A rocking hip block in a running robot is carried at its front end by a ball bearing, 20 x 32 x 7 mm, whose inner ring is 23.8 mm across its land. Design the pivot between them. Taking the block's front face as zero, the bearing's near side is at 6 mm; the block has a 14 mm bore that opens, 18 mm deep, on a drive that must not be touched. The pivot rocks 25 degrees each way and takes up to 2.6 kN across its axis, when a landing meets the hip drives' peak torque, outdoors. Yearly need: 100.

A short stepped shaft with two fits is lathe work, and I choose 42CrMo4, blackened and oiled against rain; the black layer alone hardly stops rust, so the bare collar is oiled again at service. The shank is 14.03 mm for a 0.03 mm press in the aluminium, and 13 mm long, which leaves 5 mm before the drive. A collar 6 mm thick sets the bearing's distance. It is 23 mm across, so it backs the inner ring without touching the shields. The journal is 20.01 mm and as long as the bearing is wide.

The load acts 9.5 mm from the block, so the shank's root sees 2,600 x 9.5 / 269 = 92 MPa, which is low for this steel. Both ends have 0.8 mm chamfers to start the presses straight.

The part in CadQuery (millimetres):

```python
"""Trunnion."""

import cadquery as cq

PRESS = 0.03

BEARINGS = {  # bore, over the inner ring, outside, width
    "6801": (12, 14.9, 21, 5), "6802": (15, 17.9, 24, 5), "6803": (17, 19.9, 26, 5), "6804": (20, 23.8, 32, 7), "6001": (12, 17.2, 28, 8),
    "CRBS808": (80, 87, 96, 8), "CRBS608": (60, 67, 76, 8), "CRBT405": (40, 44.5, 51, 5),
}
BASE_X = 90
PELVIS_WALL = 12
WALL_X = BASE_X - PELVIS_WALL
CRADLE_FRONT = 72
TRUNNION_D = 14
TRUNNION_IN = 13

bore, land, _, width = BEARINGS["6804"]
collar = WALL_X - CRADLE_FRONT

result = (
    cq.Workplane("XY", origin=(0, 0, -TRUNNION_IN))
    .circle((TRUNNION_D + PRESS) / 2)
    .extrude(TRUNNION_IN)
    .faces("<Z").edges().chamfer(0.8)
    .faces(">Z").workplane()
    .circle((land - 0.8) / 2)
    .extrude(collar)
    .faces(">Z").workplane()
    .circle((bore + 0.01) / 2)
    .extrude(width)
    .faces(">Z").edges().chamfer(0.8)
)
```
